A robot vacuum's suction fan needs a housing that carries its motor and guides air rearward. Datum: the motor's axis at its mounting face. Forward is toward the intake; "up" is square to the axis.

- Motor, behind: 35.8 mm across, 50 long; boss 13 across, 4 high; two M3 threads 12.5 above and below. Screw heads 2.4 mm high.
- Impeller: 5 to 16 forward, 53.6 mm across, 14,000 rpm counter-clockwise seen from behind; intake 24 mm.
- Front plate: 100 x 60 mm, 8 mm corners, rear face at 16.5; four 2.2 mm tapping screws at 43.5 sideways, 21.5 up and down.
- Two rubber grommets on posts: 24 sideways, 20 below, 11.5 behind. Waist 6.5 mm, for a 2.4 mm sheet.
- Two 10 mm rubber pads bear on its rear: 24 sideways, 24 up.
- Fan unit about 240 g, motor torque up to 15 mN m.
- 100,000 a year.

The front plate sets the outline, and the casing is a 100 x 60 mm tray open toward it. Its 2 mm back wall carries the motor. Screw heads reach 4.4 mm forward, which clears the impeller by 0.6 mm.

Air must leave past the motor, so there is an outlet on each side of it, 14.5 x 30 mm at its inner end and 14 mm long. Draft narrows the two to about 810 mm² together, still 1.8 times the 452 mm² intake. Two tongues, opposite each other, peel the air off the impeller toward them and pass its rim by about 1 mm.

The grommets sit in two flat feet behind the back wall. Their slots are 6.5 mm wide and open to the rear, so the rubber is simply pushed in. The feet start 2.6 mm thick and taper to suit the grommet. The back wall stays flat where the pads bear.

Injection-moulded ABS is stiff enough for 240 g and holds its shape. All features draw along the axis, and the core runs through both outlets, so no slides are needed.

The part in CadQuery (millimetres):

```python
"""Fan casing. z runs rearward along the motor's axis and is 18.5 at its mounting face; x is sideways, y up."""

import math
import cadquery as cq

THIN = 2
RIB = 1.5
DRAFT, DEEP_DRAFT = 1, 0.6
BIG, SMALL = 2.9, 2.2  # thread-forming screws
PILOT = {BIG: 2.3, SMALL: 1.75}
BOSS = {BIG: 6, SMALL: 4.4}
FAN_MOTOR = (35.8, 50, 13, 4, 3.17, 12, 3, 12.5)  # 545 size
FAN_CASE = (100, 60)
FAN_BACK = 16.5
FAN_SCREW = (43.5, 21.5)
FAN_FACE = FAN_BACK + THIN
FAN_OUTLET, FAN_FOOT, GROMMET = (31.5, 46, 15, 14), (24, -20, 30), (10, 6.5, 2.4, 1.5)  # grommet: outside, waist, panel, flange as squeezed
IMPELLER_D = 52


def on_circle(r, angle):
    return r * math.cos(angle), r * math.sin(angle)


def level(z):
    return cq.Workplane("XY", origin=(0, 0, z))


def panel(size, r, grow=0):
    return cq.Sketch().rect(size[0] + 2 * grow, size[1] + 2 * grow).vertices().fillet(r)


def pilot(screw, z0, z1, mouth=0.3):
    r0 = PILOT[screw] / 2
    r1 = r0 - (z1 - z0) * math.tan(math.radians(DEEP_DRAFT))
    profile = [(0, z0), (r0 + mouth, z0), (r0, z0 + mouth), (r1, z1), (0, z1)]
    return cq.Workplane("XZ").polyline(profile).close().revolve(360, (0, 0), (0, 1))


def motor_seat(motor, z0, z1):
    """The pilot hole and the two screw holes of a motor's face."""
    return (
        level(z0)
        .circle((motor[2] + 0.1) / 2)
        .extrude(z1 - z0)
        .pushPoints([(0, motor[7]), (0, -motor[7])])
        .circle((motor[6] + 0.3) / 2)
        .extrude(z1 - z0)
    )


FAN_SCREWS = [(s * FAN_SCREW[0], t * FAN_SCREW[1]) for s in (1, -1) for t in (1, -1)]

(x0, x1, high, long), (foot_x, foot_y, foot_z) = FAN_OUTLET, FAN_FOOT
outlet = (x1 - x0, 2 * high)
outlets = [(s * (x0 + x1) / 2, 0) for s in (1, -1)]

casing = level(THIN).placeSketch(panel(FAN_CASE, 8)).extrude(FAN_BACK, taper=DRAFT)
casing = casing.union(
    level(FAN_FACE).pushPoints(outlets).placeSketch(panel(outlet, 4, 1.8)).extrude(long, taper=DRAFT)
)
casing = casing.union(
    level(FAN_FACE)
    .pushPoints([(foot_x, foot_y), (-foot_x, foot_y)])
    .rect(13, GROMMET[2] + 0.2)
    .extrude(foot_z + 5 - FAN_FACE, taper=DEEP_DRAFT)
)
casing = casing.cut(
    level(THIN).placeSketch(panel(FAN_CASE, 6, -THIN)).extrude(FAN_BACK - THIN, taper=DRAFT)
)
casing = casing.cut(
    level(FAN_BACK).pushPoints(outlets).placeSketch(panel(outlet, 2.5)).extrude(THIN + long, taper=DRAFT)
)
casing = casing.cut(
    cq.Workplane("XZ", origin=(0, foot_y, 0))
    .pushPoints([(foot_x, foot_z + 4), (-foot_x, foot_z + 4)])
    .slot2D(8 + GROMMET[1], GROMMET[1], 90)
    .extrude(3, both=True)
)

a, b = on_circle(IMPELLER_D / 2 + 2.5, 0.9), (FAN_SCREW[0] - 14, FAN_CASE[1] / 2 - 1.6)
middle = ((a[0] + b[0]) / 2, (a[1] + b[1]) / 2)
tongues = (
    level(FAN_BACK + 0.5)
    .pushPoints([middle, (-middle[0], -middle[1])])
    .slot2D(math.dist(a, b) + RIB, RIB, math.degrees(math.atan2(b[1] - a[1], b[0] - a[0])))
    .extrude(THIN - FAN_BACK - 0.5, taper=DEEP_DRAFT)
)
casing = casing.union(tongues)

bosses = (
    level(THIN)
    .pushPoints(FAN_SCREWS)
    .circle(BOSS[SMALL] / 2)
    .extrude(FAN_BACK + 0.5 - THIN, taper=-DEEP_DRAFT)
)
casing = casing.union(bosses)
for x, y in FAN_SCREWS:
    casing = casing.cut(pilot(SMALL, THIN, THIN + 9).translate((x, y, 0)))
casing = casing.cut(motor_seat(FAN_MOTOR, FAN_BACK, FAN_FACE))

result = casing
```
